Inside a small servo, a potentiometer has to stay firmly on its seat, and this part holds it there from behind. The potentiometer's body is 9.5 mm square. Take the middle of its back face as zero.

Two plastic posts, 3.5 mm across, stand 6.6 mm to either side. Their ends lie 0.1 mm nearer the seat than the back face. Each takes a 2 x 5 mm thread-forming screw with a 3.8 mm head. The case's walls leave 17.4 mm across, in line with the posts. Solder tags stick out past the back face along one edge, 4.75 mm from the middle, and must not be touched.

During assembly a gear is pushed onto the shaft by hand, which drives the potentiometer off its seat with about 45 N. It must not move then, or later. 100,000 a year.

The posts stop 0.1 mm short of the back face, and that step can do the clamping. A flat strip lies across the potentiometer, and the screws bend its ends down onto the posts. The force then comes from the step and from how far strip and plastic give, but also from how hard each screw is tightened: its head reaches in to 4.7 mm from the middle, just over the potentiometer's edge at 4.75 mm, and presses the strap straight onto it. Both screws therefore need a driver set to a fixed torque, chosen when the clamping force is tested.

Spring steel takes this bend and keeps pushing. At 0.4 mm thick and 4.4 mm wide, the strap should press with about 125 N, well over the 45 N from fitting the gear; that estimate is still to be tested. The width also keeps it 2.5 mm clear of the solder tags.

It is 16.8 mm long, with two 2.2 mm holes 13.2 mm apart and corners rounded to 1.5 mm. With no bends to form, it is pierced and blanked from strip, and it can't be fitted the wrong way up.

CAD program (CadQuery, mm):

```python
"""Potentiometer strap."""

import cadquery as cq

POT_SCREW_X = 6.6
STRAP_L, STRAP_W, STRAP_T, STRAP_R, STRAP_HOLE_D = 16.8, 4.4, 0.4, 1.5, 2.2

result = (
    cq.Workplane("XY")
    .box(STRAP_L, STRAP_W, STRAP_T, centered=(True, True, False))
    .edges("|Z")
    .fillet(STRAP_R)
    .faces(">Z")
    .workplane(origin=(0, 0, 0))
    .pushPoints([(-POT_SCREW_X, 0), (POT_SCREW_X, 0)])
    .hole(STRAP_HOLE_D)
)
```
